In a centrifuge that dries samples under vacuum, the user lifts the tube rotor on and off its shaft by this central part, which also drives it. Heights are from the top of the shaft's cross pin.

- Shaft: 19 mm diameter up to 58 mm, then tapered; top at 68 mm. The part must end flush with it, within 1 mm.
- Cross pin: 4 mm diameter, 26 mm long. It carries the rotor, 7 N loaded, and turns it at 1,725 rpm with at most 0.55 N m.
- Rotor plate: 4 mm aluminium, upper face at 0. Centre hole 26.9 mm; six 3.1 mm holes on a 42 mm circle, the first 30° from the pin.
- Tubes sweep 142 mm radius; tilting play there under 1 mm.
- A fixed housing lies 8 mm below the datum.
- It must drop on without jamming, even when started askew.
- Vapour of acids, ethanol and water at 80 °C.
- 1,000 a year.

Polypropylene withstands the acids and ethanol at 80 °C, and moulding forms sleeve, flange and drive slots together.

The sleeve rises 68 mm, flush with the shaft, and gives the hand a grip. Its 19.2 mm bore guides the rotor over 52 mm of shaft, so the 0.2 mm of play lets the tubes tilt by only 0.2 / 52 × 142 = 0.5 mm when cold. At 80 °C the plastic, at about 0.15 mm per metre and kelvin, opens the bore by 19.2 × 60 × 0.00015 = 0.17 mm, while the shaft grows by 0.01 mm. The tilt is then 0.36 / 52 × 142 = 0.98 mm, and a further 0.01 mm of play, from the reamer or from a grade that expands a little more, takes it over the limit. The bore as drawn is therefore too wide and must be reamed to 19.1 mm: the hot tilt is then 0.26 / 52 × 142 = 0.7 mm, and 0.1 mm of play is left for dropping it on cold. The bore is reamed after moulding: even 0.5° of draft would widen it by 1 mm over its length. At the foot it flares 1 in 10 to 21.6 mm, so that it doesn't wedge when started askew.

Two slots rest on the cross pin, and their flared mouths help them find it. At full torque each takes 550 / (2 × 11.7) = 24 N. The pin lies within the plate's thickness, where the metal round the skirt keeps the plastic from spreading.

The skirt tapers from 27 mm, so it enters the plate's hole easily, then presses tight and centres itself. A 56 mm flange, 3 mm thick, is riveted through the six holes. The skirt ends 2 mm above the fixed housing.

The part in OpenSCAD (millimetres):

```openscad
// Rotor hub. bore: at the foot and at the top; it is moulded tapered, then reamed.

$fn = 96;
eps = 0.01;

SHAFT_D = 19;
SHAFT_TOP = 242;
PIN_Z = 172;
PIN = [4, 26];

function ring(r, count, start = 0) =
    [for (k = [0 : count - 1]) r * [cos(start + 360 * k / count), sin(start + 360 * k / count)]];

ROTOR_Z = PIN_Z + PIN[0] / 2;
HUB_R = 13.5;
HUB_FLANGE = [28, 3];
HUB_BORE = SHAFT_D + 0.2;
HUB_SKIRT = 6;
RIVETS = ring(21, 6, 30);

HUB_TOP = SHAFT_TOP - ROTOR_Z;
HUB_MOUTH = HUB_BORE / 2 + 1.2;  // flared 1 in 10, so that it doesn't wedge when it is started askew
bore = [HUB_BORE, HUB_BORE];

r = HUB_FLANGE[0];
t = HUB_FLANGE[1];

module body() {
    rotate_extrude()
        polygon([
            [bore[0] / 2, 10 * (HUB_MOUTH - bore[0] / 2) - HUB_SKIRT],
            [HUB_MOUTH, -HUB_SKIRT],
            [HUB_R - 0.1, -HUB_SKIRT],
            [HUB_R, 0],
            [r, 0],
            [r - 0.1, t],
            [HUB_R + 1, t],
            [HUB_R - 0.1, t + 1],
            [HUB_R - 0.8, HUB_TOP - 1],
            [HUB_R - 1.8, HUB_TOP],
            [bore[1] / 2, HUB_TOP]
        ]);
}

// drive slots, flared to find the pin
module drive_slots() {
    w = PIN[0] / 2 + 0.15;
    rotate([90, 0, 90])
        linear_extrude(2 * (HUB_R + 1), center = true)
            polygon([
                [-w, 0],
                [-w - 0.1, -4],
                [-w - 2, -HUB_SKIRT],
                [-w - 2, -HUB_SKIRT - eps],
                [w + 2, -HUB_SKIRT - eps],
                [w + 2, -HUB_SKIRT],
                [w + 0.1, -4],
                [w, 0]
            ]);
}

difference() {
    body();
    drive_slots();
    for (p = RIVETS)
        translate(p)
            cylinder(r = 1.55, h = 4 * t, center = true);
}
```
